- Closes the rear window of a robot's base and carries everything that plugs in.
- Datum: the window's centre. Window 560 × 110 mm, in a flat land of about 620 × 175 mm.
- Ten M6 threads in the land: 0, ±148.5 and ±297 mm across, ±72 mm up and down.
- A foam gasket lies between; 4 mm spacers at the screws stop it.
- To carry: a 400 V power socket (cutout 112 × 35 mm, four M4 screws at ±65 and ±16 mm from its centre), two data sockets, an air union and four push buttons, all with M16 necks. Nuts are up to 19 mm across flats.
- Behind it, the measuring board, wired to one data socket, is centred at +215 mm, and the brake board, wired to the buttons, at −225 mm.
- Washed down; IP67. Plugs are pushed in by hand.
- 600 a year.

A flat plate of 616 × 166 mm laps the window by 28 mm all round, which covers the gasket and the screws. It is laser cut from 4 mm S235: stiff enough to press the foam between screws 148.5 mm apart, and thick enough for more than five turns of M4 thread, so the power socket needs no nuts.

The power socket sits in the middle. The measuring board's data socket is at +230 mm, in front of that board, and the four buttons are at −160 to −250 mm, near the brake board, so their leads stay short. Buttons 30 mm apart leave room for a spanner on the nuts. All M16 necks get the same 16.3 mm hole. The outer edges are chamfered 0.5 mm on both faces because hands meet them, and the plate is painted.

Paint and foam part the plate from the base, so without an earth of its own a loose 400 V wire could make it live under the hand that pushes a plug in. An M6 stud, 16 mm long, is therefore welded to its back at +168 mm, midway between the two data sockets, where a spanner reaches its nut. A stud needs no hole that could leak. It is welded on before painting, and it and its seat are masked from the paint.

Two things are asked of the neighbours' designers. The wiring needs a 4 mm² green-yellow lead, about 200 mm long with M6 ring lugs, from the stud to the base. The base needs an M6 thread for that lead, 13 mm deep and with a seat free of paint, beside its present earth screw, because each earth lead gets a screw of its own.

The part in CadQuery (millimetres):

```python
"""Connector plate."""

import math
import cadquery as cq

EDGE = 0.5
CLEAR = {3: 3.4, 4: 4.5, 5: 5.5, 6: 6.6, 8: 9, 10: 11, 12: 13.5, 16: 17.5, 20: 22, 24: 28}
REAR_WINDOW = (560, 110)
COVER_LAP = 28
SHEET_T = 4


def grid(xs, ys):
    return [(x, y) for x in xs for y in ys]


def both(size):
    return -size, size


def cover_screws(size):
    """Screws round a window, no more than 150 apart."""
    def row(half):
        gaps = math.ceil(half / 75)
        return [half * (2 * k / gaps - 1) for k in range(gaps + 1)]
    a, b = (s / 2 + COVER_LAP - 11 for s in size)
    return grid(row(a), both(b)) + grid(both(a), row(b)[1:-1])


def panel(size, radius, lap=0):
    x, y = (s + 2 * lap for s in size)
    return cq.Workplane("XY").box(x, y, SHEET_T, centered=(True, True, False)).edges("|Z").fillet(radius)


POWER_CUTOUT, POWER_TAPS = (112, 35), grid(both(65), both(16))  # heavy-duty housing, size 24B
DATA_SOCKET_Y, BUS_SOCKET_Y, AIR_SOCKET_Y, RELEASE_BUTTON_Y = 230, 105, -105, (-160, -190, -220, -250)
EARTH_STUD, EARTH_STUD_Y = (6, 16), 168  # thread and length; welded to the back, and masked with its seat when the plate is painted


piece = (
    panel(REAR_WINDOW, 12, COVER_LAP)
    .faces("|Z").edges().chamfer(EDGE)
    .cut(panel(POWER_CUTOUT, 2))
    .faces(">Z").workplane(origin=(0, 0, 0))
    .pushPoints(cover_screws(REAR_WINDOW)).hole(CLEAR[6])
    .pushPoints(grid((DATA_SOCKET_Y, BUS_SOCKET_Y, AIR_SOCKET_Y, *RELEASE_BUTTON_Y), [0])).hole(16.3)
    .pushPoints(POWER_TAPS).hole(4)
)

stud = cq.Workplane("XY", origin=(EARTH_STUD_Y, 0, 0)).circle(EARTH_STUD[0] / 2).extrude(-EARTH_STUD[1])

result = piece.union(stud)
```
